Upper cover for a carriage that straddles a bridge beam and carries a tower. Datum: ram axis (x), beam's ridge (y rearward, z).

- Contents: x -150 to 280, up to z = 98.
- Tower through the roof: x ±130, front round (radius 130 about y = -420), back at y = -198, with screw heads 2.2 mm proud of it. The cover must slide up it.
- Beam through both sides: corners (y, z) (0, 0), (8, 0), (68, -225), (-292, -356), (-313, -313). Blocks on it pass too: 24 mm high, 193 mm down the front face; 45 mm high, 175 mm down the back. So does a belt shelf along the front face, 209 to 354 mm down it: up to 28 mm high, at 274 to 300 mm.
- A lower cover's edge starts at (-573, -232) and falls 27° rearward.
- M4 threads: front (-527, -133) at x = -121 and 251; sides (-143, 35) and (-437, -228).
- Peak acceleration 5 m/s²; dry room.
- 40 a year.

At 40 a year a large, light shell suits pressure forming: one hollow tool and ABS walls of 3 mm. The sheet is drawn to about 2.4 times its area, so it must start about 7 mm thick to leave 3 mm on average. The openings are routed afterwards.

The rim rises 27° to the rear, and the sheet is drawn square to it. The side walls lean in by 3°, and the sloping back keeps about 5° of draft. The front is an arc of 620 mm radius. The hood is 484 mm wide at the rim and centred 65 mm to the right of the ram, as its contents are.

The tower's opening is 3 mm larger all round, which leaves 0.8 mm past the screw heads on the tower's back, so the hood can slide up. The side openings follow the beam about 10 mm away, and open wider where the belt shelf and the blocks pass. The front edge is cut to fall 27° rearward from (-573, -229), as on the sides, and so stops 3 mm above the lower cover through the whole wall. Cut along the draw, its inner corner would hang to 0.3 mm above that cover, which routing tolerance can use up.

Six M4 screws hold it, two in front and two on each side. Shallow 9 mm spot faces give the side screws a flat seat on the leaning walls.

The model, in build123d:

```python
"""Carriage hood. x and y are the brief's; z is 488 at the beam's ridge."""

import math
from functools import cache
from build123d import *

RIGHT = (1, 0, 0)
REAR = (0, 1, 0)
SIDES = (-1, 1)
CLEAR = {3: 3.4, 4: 4.5, 5: 5.5, 6: 6.6, 8: 9, 10: 11, 12: 13.5, 16: 17.5}
FORM_DRAFT = 3
SHELL = 3
HOOD_EDGE = 10
WELL_OUT = 182
RIB_POST_L = (25, 155)
HOOD_RIB_T = 10
HOOD_X = 65
HOOD_HALF = 242
HOOD_ARC = ((7, 40), 620)
HOOD_TOP = 597
HOOD_REAR = 91
HOOD_REAR_ANGLE = 58
SEAM = (-573, 259)
SEAM_ANGLE = 27
SEAM_GAP = 3
HOOD_RIM = (-345, 143)
HOOD_NOTCH = [(-325, 134), (-325, 178), (-245, 258), (-245, 300), (-152, 393), (-130, 372), (-4, 498), (16, 498), (44, 395), (190, 395)]
HOOD_SIDE_SCREWS = [(-143, 523.5), (-437, 260)]
BAND_SCREW_ANGLE = 149.5
TOWER_R = 130
TOWER_Y = -420
TOWER_T = 1.5
TOWER_GAP = 3
POST_Y = -240
POST_L = 80
WELL_HALF = WELL_OUT / 2
POST_BACK = POST_Y + POST_L / 2
TOWER_BACK = POST_BACK + TOWER_T


def sin(angle):
    return math.sin(math.radians(angle))


def cos(angle):
    return math.cos(math.radians(angle))


def tan(angle):
    return math.tan(math.radians(angle))


def spots(way, points):
    """Places on a face that looks toward way: each has its z out of the face."""
    return [Plane(point, z_dir=way).location for point in points]


def within(frames, places):
    return [frame * place for frame in (frames if isinstance(frames, list) else [frames]) for place in places]


def polygon(points, radius=0, plane=Plane.XY):
    """A sketch through these corners, rounded to radius."""
    turn = sum(a[0] * b[1] - a[1] * b[0] for a, b in zip(points, [*points[1:], points[0]]))
    with BuildSketch(plane) as sketch:
        Polygon(*(points if turn > 0 else points[::-1]), align=None)
        if radius:
            fillet(sketch.vertices(), radius)
    return sketch.sketch


def rectangle(x0, x1, y0, y1, radius=0, plane=Plane.XY):
    return polygon([(x0, y0), (x1, y0), (x1, y1), (x0, y1)], radius, plane)


def across(points, x0, x1, radius=0, mode=Mode.ADD):
    """A section in (y, z), drawn along x."""
    extrude(polygon(points, radius, Plane.YZ.offset(x0)), x1 - x0, dir=RIGHT, mode=mode)


def turned(profile, mode=Mode.ADD):
    """A profile of (diameter, z), revolved about z."""
    revolve(polygon([(d / 2, z) for d, z in profile], plane=Plane.XZ), Axis.Z, mode=mode)


@cache
def cutter(*profile):
    with BuildPart() as tool:
        turned([(0, profile[0][1]), *profile])
    return tool.part


def cut(places, *profile):
    with Locations(*places):
        add(cutter(*profile), mode=Mode.SUBTRACT)


def bore(places, d, depth, above=0):
    """Through holes and flat-bottomed ones; above clears a face that isn't flat."""
    cut(places, (d, above), (d, -depth), (0, -depth))


def meet(a, b):
    """(y, z) where two planes that run along x meet."""
    p, q = a.z_dir, b.z_dir
    u, v, cross = p.dot(a.origin), q.dot(b.origin), p.Y * q.Z - p.Z * q.Y
    return (u * q.Z - v * p.Z) / cross, (v * p.Y - u * q.Y) / cross


def corners(planes):
    return [meet(a, b) for a, b in zip(planes, [*planes[1:], planes[0]])]


def at_y(y):
    return Plane((0, y, 0), z_dir=REAR)


def at_z(z):
    return Plane.XY.offset(z)


HOOD_PLANE = Plane((HOOD_X, *HOOD_RIM), x_dir=RIGHT, z_dir=(0, -sin(SEAM_ANGLE), cos(SEAM_ANGLE)))  # the rim's plane, looking along the draw
CHIN_PLANE = Plane((HOOD_X, SEAM[0], SEAM[1] - SEAM_GAP), x_dir=RIGHT, z_dir=(0, -sin(SEAM_ANGLE), -cos(SEAM_ANGLE)))


def drafted_sides(plane, half, inset):
    """Trims what stands to two side walls that lean in along the draw, and to 6 past the rim."""
    split(bisect_by=plane.offset(-6))
    for s in SIDES:
        wall = Plane(plane.origin + (s * half, 0, 0), z_dir=plane.z_dir * tan(FORM_DRAFT) + (s, 0, 0))
        split(bisect_by=wall.offset(-inset), keep=Keep.BOTTOM)


def round_sides(form, plane, inset):
    above = [edge for edge in form.edges() if abs(edge.center().X - HOOD_X) > 100 and plane.to_local_coords(edge.center()).Z > -5]
    fillet(above, HOOD_EDGE - inset)


@cache
def hood_profile(inset):
    (y, z), radius = HOOD_ARC
    rear = Plane((0, HOOD_REAR, HOOD_TOP), z_dir=(0, sin(HOOD_REAR_ANGLE), cos(HOOD_REAR_ANGLE))).offset(-inset)
    with BuildSketch(Plane.YZ) as profile:
        with Locations((y, z)):
            Circle(radius - inset)
        add(polygon(corners([at_y(-700), at_z(HOOD_TOP - inset), rear, at_z(-60)])), mode=Mode.INTERSECT)
        fillet(profile.vertices().group_by(Axis.Y)[-1], 2 * HOOD_EDGE - inset)
    return profile.sketch


@cache
def carriage_hood_form(inset):
    with BuildPart() as form:
        extrude(hood_profile(inset), 400, both=True)
        drafted_sides(HOOD_PLANE, HOOD_HALF, inset)
        round_sides(form, HOOD_PLANE, inset)
    return form.part


def hood_half(y, z):
    """Half the hood's outside width at this place."""
    return HOOD_HALF - HOOD_PLANE.to_local_coords(Vector(0, y, z)).Z * tan(FORM_DRAFT)


def tower_section(grow=0, corner=TOWER_T + 2):
    with BuildSketch() as section:
        with Locations((0, TOWER_Y)):
            Circle(TOWER_R + grow)
        add(rectangle(-TOWER_R - grow, TOWER_R + grow, TOWER_Y, TOWER_BACK + grow))
        fillet(section.vertices().group_by(Axis.Y)[-1], corner)
    return section.sketch


RIB_X = (-WELL_HALF - RIB_POST_L[0] - HOOD_RIB_T / 2, WELL_HALF + RIB_POST_L[1] + HOOD_RIB_T / 2)
BAND_WAY = Vector(0, cos(BAND_SCREW_ANGLE), sin(BAND_SCREW_ANGLE))
BAND_SCREW = spots(BAND_WAY, [Vector(0, *HOOD_ARC[0]) + BAND_WAY * HOOD_ARC[1]])
AT_RIBS = [Pos(x, 0, 0) for x in RIB_X]
HOOD_SIDE_FIXINGS = [place for s in SIDES for y, z in HOOD_SIDE_SCREWS for place in spots((s, 0, 0), [(HOOD_X + s * (hood_half(y, z) - 0.4), y, z)])]
HOOD_CUTOUT = [(HOOD_NOTCH[0][0], 40), *HOOD_NOTCH[1:], (HOOD_NOTCH[-1][0], 40)]


@cache
def make_carriage_hood():
    """For work on the carriage it slides up the tower."""
    with BuildPart() as hood:
        add(carriage_hood_form(0))
        add(carriage_hood_form(SHELL), mode=Mode.SUBTRACT)
        split(bisect_by=HOOD_PLANE)
        split(bisect_by=CHIN_PLANE.offset(-SEAM_GAP * cos(SEAM_ANGLE)), keep=Keep.BOTTOM)  # front and sides end 3 above the lower cover's edge
        for s in SIDES:
            across(HOOD_CUTOUT, *sorted((HOOD_X + s * (HOOD_HALF - 32), HOOD_X + s * (HOOD_HALF + 5))), 5.5, Mode.SUBTRACT)
        extrude(Pos(0, 0, SEAM[1]) * tower_section(TOWER_GAP, 8.5), HOOD_TOP, mode=Mode.SUBTRACT)
        bore(within(AT_RIBS, BAND_SCREW), CLEAR[4], SHELL + 1, 1)
        cut(HOOD_SIDE_FIXINGS, (9, 1), (9, 0), (CLEAR[4], 0), (CLEAR[4], -SHELL - 1), (0, -SHELL - 1))
    return hood.part


result = make_carriage_hood()
```
